Design an adjustable stop for a hand lever on a wafer exposure machine. The lever sticks out through a flat vertical wall and is pulled forward along it with up to 7 N; stopping it early gives a narrower gap between wafer and mask. The datum is an M4 thread in the wall, 8 mm behind the wall's front edge. The lever passes 14 to 16 mm above it. The stop must catch the lever's front edge anywhere from 30 to 53 mm behind the datum, or leave it free altogether. The operator sets it without tools, by a thumb screw whose seat is 8 mm across. A hundred a year, wiped with solvent.

A link that swings about the thumb screw gives a continuous setting from one flat piece. It curves up and back from the screw, and the lever runs against the outside of the curve, which must face it when the link is fitted. With the line from hole to tip at about 64° it catches the lever 30 mm behind the screw, at 25° about 53 mm behind; swung higher, it leaves the lever free.

The curve is there for the clamp. Finger tightness, about 0.4 N m on an M4 screw, clamps with 500 N, and friction of 0.15 on the link's two faces, some 3 mm from the axis, resists 0.45 N m. A straight link would slip: it covers the range in a swing of only 14°, and at the 53 mm setting a 7 N pull would press on it with 20 N and lift it with 1.1 N m. Curved to a radius of 32 mm, the link takes 39° for the same range and meets the lever more squarely. The worst place is about 42 mm behind the screw, where the pull presses with 7.7 N on a line 32 mm from the axis. That lifts the link with 0.25 N m, little more than half of what the screw holds. Fingers differ, so the hold must still be tested.

At the 53 mm setting the contact lies 109° along the arc, so 120° from the hole to the centre of the round tip leaves a margin of 7 mm. The curve then hangs 10 mm below the screw, still on the wall. The link is 8 mm wide and widens to a 12 mm disc round its 4.5 mm hole, where 8 mm would leave only 1.75 mm of metal. That disc stays 2 mm inside the wall's edge.

Laser-cut stainless sheet, 2 mm thick, needs no coating.

The part in OpenSCAD (millimetres):

```openscad
// Stop link. Swung lower, it catches the separation lever sooner and narrows the gap.
// The outside of its curve faces the lever, whose pull then lifts it with 0.25 N m at most.

$fn = 96;

CLEARANCE = 4.5;  // M4
arc_r = 32;       // of the middle line, which runs through the hole
arc = 120;        // degrees, between the centres of the two ends
width = 8;
boss_r = 6;
thickness = 2;

// The curved strip about the centre of its arc, from the x axis onward.
module strip() {
    intersection() {
        difference() {
            circle(arc_r + width / 2);
            circle(arc_r - width / 2);
        }
        polygon(concat([[0, 0]], [for (a = [0, arc / 2, arc]) 2 * arc_r * [cos(a), sin(a)]]));
    }
    for (a = [0, arc])
        rotate(a)
            translate([arc_r, 0])
                circle(d = width);
}

module link() {
    linear_extrude(thickness)
        difference() {
            union() {
                rotate(-90 - arc / 2)  // lays the tip on the x axis
                    translate([-arc_r, 0])
                        strip();
                circle(boss_r);
            }
            circle(d = CLEARANCE);
        }
}

link();
```
